Background: a slow crank swings the head of a fan back and forth. The crank rides on the swinging side; this part joins its pin to a pin on the side that the head swings against. The same part serves two such drives in every fan.

Requirements:
- Pins: 7 mm across, of steel or glass-filled nylon, parallel, 42 mm apart. This distance sets the sweep angle.
- Each pin leaves 5.3 mm between the face below and the head that retains the part; the heads are at least 9.5 mm across.
- The crank pin circles at 2 rpm on a 13 mm radius, and the part passes flat over the crank.
- Load: 310 N push or pull, when the drive's 4 Nm clutch slips with the crank square to this part; more near the crank's dead points.
- It must run quietly without oiling, in dust, at 0 to 40 °C.
- Quantity: 60,000 a year.

Running dry on steel and nylon pins points to acetal, and then the part needs no separate bushes. It is moulded flat in one pull, with 1° of draft.

Each eye is 13 mm across and 5 mm thick, which leaves 0.3 mm of end play under the pin's head. The bore is 7.25 mm, so the pin turns freely. The 13 mm also gives the retaining heads a full face to bear on.

Between the eyes runs a plain bar, 8 by 4 mm. At 310 N it carries about 10 MPa, the eye's sides 11 MPa and the pin's bearing face 9 MPa, all low for acetal, which leaves room for the higher loads near the dead points. The bar is flush with the eyes on one side and 1 mm lower on the other. Both ends are alike, and it can't be fitted the wrong way round end to end.

The model, in CadQuery:

```python
"""Link."""

from math import radians, tan
import cadquery as cq

DRAFT = 1
PIVOT_D = 7
LINK_L = 42
LINK_T = 5


def slope(angle):
    return tan(radians(angle))


eyes = [(0, 0), (LINK_L, 0)]

boss = cq.Solid.makeCone(13 / 2, 13 / 2 - LINK_T * slope(DRAFT), LINK_T)
bosses = cq.Workplane("XY").pushPoints(eyes).eachpoint(lambda loc: boss.moved(loc))

link = (
    cq.Workplane("XY")
    .center(LINK_L / 2, 0)
    .rect(LINK_L, 8)
    .extrude(4, taper=DRAFT)
    .union(bosses)
)

pivots = cq.Workplane("XY").pushPoints(eyes).circle((PIVOT_D + 0.25) / 2).extrude(LINK_T)

result = link.cut(pivots)
```
